A robot's cables rise through the middle of its slewing drive. We need the fixed tube that keeps them apart from the grease and the turning gear.

Heights run up from the underside of the aluminium gear housing that holds the tube. The housing's bore is 71 mm, from 0 to 11.5, with room above it for a retaining ring. Hollow gears of 74 mm bore turn round the tube from 26 to 208 at up to 980 rpm. A 70 mm lip seal in the turret runs on the tube from 215 to 225, at 29 rpm at most. The tube is pushed up into it from below, against the lip. The turret's deck ends at 234. The cable bundle is 25 mm thick and twists 180° each way; bushes for a 62 mm bore push into both ends. The housing may warm by 50 °C. Quantity: 400 a year.

The tube needs one firm grip at the bottom and a true seal track near the top. I turn it from seamless C45 tube, with press seat and track in one chucking so that they run true to each other.

The body is 70 mm outside and 62 mm inside, which leaves 2 mm to the turning gear and lets the bundle fill only a sixth of the bore. At 29 rpm the lip slides at 0.1 m/s, so a turned, unhardened track will do.

The press seat is 71.09 mm. Aluminium grows more than steel, by about 0.04 mm on this diameter when 50 °C warmer, so some 0.05 mm of the press remains. I don't rely on that alone: a 74.5 mm collar, 4 mm long, bears under the housing, and a groove at 11.5 mm takes a retaining ring above it. The tube ends flush with the deck, 238 mm long in all.

The top end has a lead-in at 20° to the axis, 2 mm deep and 5.5 mm long. A plain 1 mm chamfer would come down only to 68 mm, and a 70 mm lip needs about 66 mm to slide on without folding. The lead-in ends at 228.5, clear of the track.

The model, in FreeCAD:

```python
"""Cable tube. z = 0 is the collar's lower face, 4 mm below the housing's underside; the POT heights count from the robot's floor."""

import FreeCAD as App
import Part
from FreeCAD import Vector

POT_UNDER = 78
POT_FLOOR = 91
POT_CLIP_DEPTH = 1.5
TUBE_GRIP = POT_FLOOR - POT_CLIP_DEPTH - POT_UNDER
COLLAR_D, COLLAR_LENGTH = 74.5, 4
GRIP_D = 71.09  # pressed into the housing
TUBE_D, TUBE_BORE, TUBE_LENGTH = 70, 62, 238
EDGE = 1
CLIP_GROOVE, CLIP_WIDTH, CLIP_Z = 68.3, 0.9, COLLAR_LENGTH + TUBE_GRIP  # for its retaining ring
LEAD_DEPTH, LEAD_LENGTH = 2, 5.5  # at the top end, 20 degrees to the axis, for the seal's lip to slide on

collar, grip, r = COLLAR_D / 2, GRIP_D / 2, TUBE_D / 2
groove, bore = CLIP_GROOVE / 2, TUBE_BORE / 2
top = TUBE_LENGTH

# (radius, z) up the outside and back down the bore
profile = [
    (bore + EDGE, 0),
    (collar - EDGE, 0),
    (collar, EDGE),
    (collar, COLLAR_LENGTH - EDGE),
    (collar - EDGE, COLLAR_LENGTH),
    (grip, COLLAR_LENGTH),
    (grip, CLIP_Z - (grip - r)),
    (r, CLIP_Z),
    (groove, CLIP_Z),
    (groove, CLIP_Z + CLIP_WIDTH),
    (r, CLIP_Z + CLIP_WIDTH),
    (r, top - LEAD_LENGTH),
    (r - LEAD_DEPTH, top),
    (bore + EDGE, top),
    (bore, top - EDGE),
    (bore, EDGE),
]
points = [Vector(x, 0, z) for x, z in profile]
face = Part.Face(Part.makePolygon(points + points[:1]))
tube = face.revolve(Vector(0, 0, 0), Vector(0, 0, 1), 360)

result = tube
Part.show(result)
```
